Please design the back wall of a palletizer's rear cross beam. Heights are from the floor, x from the machine's middle.

In front of it lies a square tube, 1,300 long with 4 mm walls, from height 110 to 200. Two sliding guides inside it are clamped by M10 bolts that come from behind through this wall, at height 154 and x ±460, ±530 and ±600. The tube has clearance holes there. The bolts are loosened whenever the pallet size changes, so their threads must last.

Below the tube the beam continues as a welded box, down to a floor plate whose underside is at 12. Your part closes tube and box at the back. Hands reach behind it to work the bolts. We build 150 a year.

The clamp bolts decide the thickness. In the tube's 4 mm wall an M10 would have fewer than three turns of thread; in 10 mm it has one full diameter, between six and seven turns. So the wall is a 10 mm S235 plate with six through threads, and the tube in front keeps plain holes.

At 1,300 x 188 mm it reaches from the floor plate's underside to the top of the tube. One flat piece thus closes both halves of the beam and ties them together.

It is laser-cut to a plain rectangle. The threads are cut after welding, so that heat and spatter cannot spoil them. The outline is broken 0.3 mm on both faces, because hands work the bolts there.

CAD program (build123d, mm):

```python
"""Rear plate. The origin is the middle of its face against the tube, 106 above the floor; y points up, and z to the rear."""

import math
from functools import cache
from build123d import *

EDGE_BREAK, HAND_OPENING = 0.3, 150  # on cut edges that a hand meets: round the outline, and round openings wider than this
DECK_Z = 200
GROUND_GAP = 12
BEAM, BEAM_WALL = 80, 4
CROSS_L, CROSS, REAR_T = 1300, 90, 10
GUIDE_Z = DECK_Z - CROSS + BEAM_WALL + BEAM / 2
LOCK_XS = (-600, -530, -460, 460, 530, 600)


def outline(*corners):
    """A face in XY through corners (x, y), or (x, y, radius) where one is rounded."""
    face = Face(Wire.make_polygon([c[:2] for c in corners]))
    for x, y, radius in (c for c in corners if len(c) > 2):
        face = face.fillet_2d(radius, [min(face.vertices(), key=lambda v: math.hypot(v.X - x, v.Y - y))])
    return face if face.normal_at().Z > 0 else -face


def half_section(*corners):
    """The half section of a round piece: corners (diameter, z), with a third number for a chamfer, or below zero for a radius."""
    points, drawn = [Vector(c[0] / 2, c[1]) for c in corners], []
    for k, (corner, p) in enumerate(zip(corners, points)):
        size = corner[2] if len(corner) > 2 else 0
        if size > 0:
            drawn += [tuple(p + (q - p).normalized() * size)[:2] for q in (points[k - 1], points[(k + 1) % len(points)])]
        else:
            drawn.append((p.X, p.Y, -size) if size else (p.X, p.Y))
    return Plane.XZ * outline(*drawn)


def hole(*corners):
    """Cuts a hole of this half section at each place, downward from the face."""
    add(Solid.revolve(half_section((0, corners[0][1]), *corners, *([(0, corners[-1][1])] if corners[-1][0] else [])), 360, Axis.Z), mode=Mode.SUBTRACT)


def drilled(d, depth):
    hole((d, 1), (d, -depth))


def open_edges(piece, t):
    """The cut edges on both faces of a sheet of thickness t that lie open to the hand; holes for fasteners, controls and grilles stay square."""
    across = lambda edge: abs(edge.length - t) < 1e-6
    covered = [edge for face in piece.faces() for rim in face.inner_wires() if max(rim.bounding_box().size) < HAND_OPENING for edge in rim.edges()]
    return [edge for face in piece.faces() if any(map(across, face.edges())) for edge in face.edges() if not across(edge) and edge not in covered]


def plain_flat(width, height):
    with BuildSketch() as flat:
        Rectangle(width, height)
    return flat.sketch


def rear_plate_flat():
    return plain_flat(CROSS_L, DECK_Z - GROUND_GAP)


@cache
def make_rear_plate():
    with BuildPart() as plate:
        extrude(rear_plate_flat(), REAR_T)
        chamfer(open_edges(plate.part, REAR_T), EDGE_BREAK)
        with Locations([(x, GUIDE_Z - (DECK_Z + GROUND_GAP) / 2, REAR_T) for x in LOCK_XS]):
            drilled(10, REAR_T)
    return plate.part


result = make_rear_plate()
```
